A robot hand has four fingers 18 mm apart, and this is the first bone of each: 4,000 a year for 500 robots.

Take the knuckle axis as origin, y along it, the finger hanging down -z, the palm side at -x.
- The knuckle's fork is 12.4 mm wide inside and holds a 2.02 mm pin on the axis. The bone turns on it from 0 to 90 degrees.
- An actuator rod, 3.5 mm thick, carries a 1.97 mm cross pin 16 mm long. The pin travels straight along z at x = -7 and passes z = 0 when the finger is bent 45 degrees. It pushes with 110 N and must turn the bone.
- The fingertip hinges at z = -38. Its tongue is 9 mm wide, its pin 2.02 mm.
- A link 3.4 mm thick runs through the bone, from a fixed eye at x = 3.9, z = -4.6 to an eye 5.4 mm toward the palm and 2.5 mm below the fingertip's hinge. The fixed eye sits on a 2.02 mm pin right across the fork, which the bone must clear as it turns.

The pin moves straight while the bone turns, so it needs a slot. I lay the slot at 45 degrees, the middle of the range, pointing at the knuckle axis. The pin's distance from the axis then runs from 7 mm at mid travel to 7 / cos 45° = 9.9 mm at both ends, and the slot covers 6.7 to 10 mm. Its 2.1 mm width leaves 0.13 mm of play. At the ends the pin presses with 110 / cos 45° = 156 N on 8.3 mm of width, under 10 MPa.

The bone is 16 mm wide, which leaves 2 mm between fingers, and narrows to 12 mm inside the fork. A hollow of 1.7 mm radius in its back clears the link's fixed pin by 0.7 mm when the finger is straight, and by more as it bends. A 3.7 mm slit down the middle passes both rod and link. The lower end is a fork with a 9.4 mm gap and 3.3 mm cheeks, whose 2 mm reamed holes grip the fingertip's pin; the knuckle hole is 2.05 mm, so that it turns freely.

Milled 7075 suits the fine slots, which are cut with mills of about 2 mm.

The model, in OpenSCAD:

```openscad
// Finger phalanx. The first bone of a finger: the actuator's pin runs in its slot, the fingertip's link in its slit.

$fn = 96;
eps = 0.01;

FINGER_RANGE = [0, 90];
PHALANX = 38;
FINGER_LEVER = 7;
FINGER_SLIT = 1.85;
FINGER_PIN = 2.02;  // oversize, so that it grips in a reamed 2 mm hole
LINK_ROOT = polar(6, -50);
FINGER_MID = FINGER_RANGE[1] / 2;

slot = [for (r = [FINGER_LEVER - 0.3, FINGER_LEVER + 3]) polar(r, 180 + FINGER_MID)];

function polar(r, angle, centre = [0, 0]) = [centre[0] + r * cos(angle), centre[1] + r * sin(angle)];

// Direction from ring a's centre to where its tangent to ring b starts
function normal(a, b) =
    atan2(b[1] - a[1], b[0] - a[0]) - acos((a[2] - b[2]) / norm([b[0] - a[0], b[1] - a[1]]));

function wrap(angle) = angle - 360 * floor(angle / 360);

// Outline around rings [x, y, r], counterclockwise; a negative r makes a hollow
module outline(rings) {
    n = len(rings);
    normals = [for (k = [0 : n - 1]) normal(rings[k], rings[(k + 1) % n])];
    polygon([
        for (k = [0 : n - 1])
            let (ring = rings[k],
                 start = normals[(k + n - 1) % n],
                 way = sign(ring[2]),
                 turn = way * wrap(way * (normals[k] - start)),
                 steps = max(1, ceil(abs(turn) / 360 * $fn)))
            for (i = [0 : steps])
                polar(ring[2], start + turn * i / steps, ring)
    ]);
}

module oblong(u0, u1, v0, v1, r) {
    translate([u0 + r, v0 + r])
        offset(r = r)
            square([u1 - u0 - 2 * r, v1 - v0 - 2 * r]);
}

// Extrudes an XZ profile to both sides of the middle plane
module across(width) {
    rotate([90, 0, 0])
        linear_extrude(width, center = true)
            children();
}

// Extrudes a YZ profile from x = a to x = b
module along_x(a, b) {
    translate([a, 0, 0])
        rotate([90, 0, 90])
            linear_extrude(b - a)
                children();
}

difference() {
    across(16)
        outline([
            [0, 0, 4],
            [slot[1][0], slot[1][1], 3],
            [-14, -20, -6],
            [0, -PHALANX, 7],
            [4, -12, 4],
            [LINK_ROOT[0], LINK_ROOT[1], -1.7]
        ]);

    for (s = [0, 1])
        mirror([0, s, 0])
            translate([-20, 6, -14])
                cube([40, 2 + eps, 34]);

    along_x(-20, 20) {
        oblong(-FINGER_SLIT, FINGER_SLIT, -13, 10, 1.7);
        oblong(-4.7, 4.7, -60, 10.5 - PHALANX, 1.7);
    }
    translate([-5.8, -FINGER_SLIT, -50])
        cube([25.8, 2 * FINGER_SLIT, 60]);

    across(16 + 2 * eps) {
        hull()
            for (c = slot)
                translate(c)
                    circle(r = 1.05);
        circle(d = FINGER_PIN + 0.03);
        translate([0, -PHALANX])
            circle(d = 2);
    }
}
```
